Stiffener for the flat walls of a gas-filled switchgear tank. The tank is emptied to a vacuum before it is filled, and a disc bursts at 1 bar overpressure, so each wall must bear 0.1 MPa either way.

Where it sits:
- One across the inside of each side wall: 3 mm sheet of stainless steel 304, 428 mm between front and back wall, of which 422 mm is flat between the bends. It supports a strip about 205 mm high.
- Two under the floor: 4 mm sheet of mild steel, same span, each supporting a strip about 151 mm wide. The floor stands 60 mm above the platform.

Other demands:
- The same piece in all four places.
- It must not end in a hard point on the thin sheet.
- Dry gas inside, rain and dust underneath.
- 12,000 pieces a year.

The side wall sets the size. Its strip puts 0.1 x 205 = 20.5 N on each millimetre, and over a 428 mm span that bends the stiffener with 20.5 x 428² / 8 = 470 N m.

A flat bar on edge, welded along one side, makes a T with the wall. With 6 x 30 mm of bar and an assumed 120 mm of sheet working together, the free edge sees about 260 MPa. S235 would yield, so the bar is S355.

It is 420 mm long and ends 1 mm before the bends in the side wall. Over the last 65 mm the height falls from 30 to 4 mm: the bending moment fades there, and the low toe hands the load over to the sheet gradually. By the same sum the tapered ends stay below about 300 MPa.

The outline is cut by laser from 6 mm plate, with no die to pay for at 12,000 a year, and is coated after welding. On the stainless side walls it is welded with 309L filler, as plain steel wire would leave a brittle seam there.

The part in build123d (millimetres):

```python
"""Long rib."""

from build123d import *

RIB_T = 6
RIB_H = 30
RIB_SNIPE = (65, 4)
LONG_RIB = 420


def outline(*points, radius=0, mode=Mode.ADD):
    area = sum(a[0] * b[1] - a[1] * b[0] for a, b in zip(points, points[1:] + points[:1]))
    with BuildSketch(mode=Mode.PRIVATE) as shape:
        Polygon(*(points if area > 0 else points[::-1]), align=None)
        if radius:
            fillet(shape.vertices(), radius)
    add(shape.sketch, mode=mode)


length = LONG_RIB

end, (run, toe) = length / 2, RIB_SNIPE
with BuildPart() as bar:
    with BuildSketch():
        outline((-end, 0), (end, 0), (end, toe), (end - run, RIB_H), (run - end, RIB_H), (-end, toe))
    extrude(amount=RIB_T / 2, both=True)

result = bar.part
```
